- The fixed axle on which a gripper jaw swings.
- Datum: the outer face of the rear plate.
- Stack along the axis: rear plate 12, a gap of 104, front plate 15. Both plates are reamed 20.
- In the gap, a bronze bush 103 long, bored about 20, turns on the pin. It must not be squeezed endways.
- Load: up to 15 kN across the pin, from a jaw 50 thick that sits midway along the bush.
- Grease must reach the bush from behind, by a standard M10 × 1 nipple.
- In front, a cap is drawn against the pin's end by an M8 × 20 screw. Behind there is 150 mm of free room.
- Dusty shop, two shifts; 80 a year.

The pin is a beam between two plates, with a bearing surface along it. It is turned from 42CrMo4, induction-hardened on the shank and ground to 19.92, which slides into the 20 mm holes.

A head of 30 × 5 stops it behind. The shank is 131 long, exactly 12 + 104 + 15. The cap therefore seats on the pin and can't pull the plates onto the bush.

An M10 × 1 thread in the head takes the nipple. A 9 mm bore leads 64 deep, and a 3 mm cross hole opens 53 from the head, near the bush's middle. That is the weakest section: 15 kN, spread over the jaw's 50 mm between supports 117 apart, gives about 330 N m there, and with a modulus of 650 mm³ about 510 MPa. S355 would yield; 42CrMo4, quenched and tempered before its shank is hardened, yields at about 750.

A 0.5 mm run-out groove under the head clears the grinding wheel. The far end has an M8 thread 20 deep and a 0.8 chamfer.

The part in CadQuery (millimetres):

```python
"""Pivot pin. Grease goes from a nipple in its head to the middle of the bush."""

import cadquery as cq

TAP_DRILL = {3: 2.5, 5: 4.2, 6: 5, 8: 6.8, 10: 8.5, 12: 10.2, 16: 14}
PITCH = {3: 0.5, 5: 0.8, 6: 1, 8: 1.25, 10: 1.5, 12: 1.75, 16: 2}
FINE_PITCH = {10: 1, 12: 1, 16: 1.5, 18: 1.5, 20: 1.5}
LEAD_IN = 0.8
RELIEF_R = 0.5
OIL_WAY = 3
HEAD_GAP = 104
BACK_T = 12
COVER_T = 15
PIN_D = 20
PIN_PLAY = 0.08
PIN_HEAD = (30, 5)
GREASE_WAY = 64
NIPPLE_THREAD = (10, 8)


def disc(d, z0, z1):
    """A cylinder on the Z axis."""
    return cq.Workplane("XY", origin=(0, 0, min(z0, z1))).circle(d / 2).extrude(abs(z1 - z0))


def blind(z, d, depth):
    """A blind thread up from z. It has its core hole three pitches deeper."""
    return disc(d, z, z + depth).union(disc(TAP_DRILL[d], z, z + depth + 3 * PITCH[d]))


PIVOT_PIN_L, PIVOT_THREAD = BACK_T + HEAD_GAP + COVER_T, 20  # the cap seats on the pin, so the bush keeps its end play

SHANK_R = (PIN_D - PIN_PLAY) / 2

GREASE_HOLE = (
    cq.Workplane("YZ", origin=(0, 0, PIN_HEAD[1] - GREASE_WAY + 2 * OIL_WAY))
    .circle(OIL_WAY / 2)
    .extrude(PIN_D / 2 + 1)
)

pin = (
    cq.Workplane("XZ")
    .moveTo(0, -PIVOT_PIN_L)
    .lineTo(SHANK_R, -PIVOT_PIN_L)
    .lineTo(SHANK_R, -2 * RELIEF_R)
    # Half-round run-out for the grinding wheel, beside a shoulder.
    .threePointArc((SHANK_R - RELIEF_R, -RELIEF_R), (SHANK_R, 0))
    .lineTo(PIN_HEAD[0] / 2, 0)
    .lineTo(PIN_HEAD[0] / 2, PIN_HEAD[1])
    .lineTo(0, PIN_HEAD[1])
    .close()
    .revolve(360, (0, 0), (0, 1))
    .faces("<Z or >Z")
    .edges()
    .chamfer(LEAD_IN)
    .cut(blind(-PIVOT_PIN_L, 8, PIVOT_THREAD))
    .cut(GREASE_HOLE)
    .cut(disc(NIPPLE_THREAD[0] - FINE_PITCH[NIPPLE_THREAD[0]], PIN_HEAD[1] - GREASE_WAY, PIN_HEAD[1]))
    .cut(disc(NIPPLE_THREAD[0], PIN_HEAD[1] - NIPPLE_THREAD[1], PIN_HEAD[1]))
)

result = pin
```
